At the top of a small vehicle's rear suspension a damper hangs on an M8 bolt that spans a fork, and a part on that bolt must place the damper's eye and let it swing a few degrees. The parts on the bolt form a stack 116 mm long; from the stack's outer end the eye's middle is at 36 mm, the eye has a 12 mm bore and is 15.6 mm wide, and a sleeve of 16 mm diameter fills the stack from 44 mm on. Jolts load the eye with 1.1 kN across the bolt, road spray reaches it, and 200 are needed each year.

The stack is clamped hard by the bolt, yet the eye has to stay free, so spacer and pivot are one stepped piece.

The first 28 mm keep the full 16 mm of bright C45 bar and set the eye's position. The next 16 mm are turned to 11.95 mm, on which the 12 mm eye swings. That step is 0.4 mm longer than the eye, so the clamped stack never pinches it. A bore of 8.2 mm takes the bolt.

As a beam over the 116 mm stack, the load gives 1100 x 36 x 80 / 116 = 27,300 N mm at the eye. The thin step has a second moment of area of 779 mm⁴ and the bolt adds about 200, so the step's surface sees 27,300 x 5.98 / 980 = 167 MPa. C45 carries that with room to spare.

Only the step, the bore and the ends are machined, and zinc plating keeps off rust.

CAD program (OpenSCAD, mm):

```openscad
// Long damper stud.

$fn = 96;

EYE_W = 16;
LONG_STUD_L = 28;
length = LONG_STUD_L;

bore_d = 8.2;
body_d = 16;
body_chamfer = 0.3;
neck_d = 11.95;
neck_chamfer = 0.4;

// Half of the turned piece: [radius, z]
module profile() {
    polygon([
        [bore_d / 2, 0],
        [body_d / 2 - body_chamfer, 0],
        [body_d / 2, body_chamfer],
        [body_d / 2, length],
        [neck_d / 2, length],
        [neck_d / 2, length + EYE_W - neck_chamfer],
        [neck_d / 2 - neck_chamfer, length + EYE_W],
        [bore_d / 2, length + EYE_W]
    ]);
}

module stud() {
    rotate_extrude() profile();
}

stud();
```
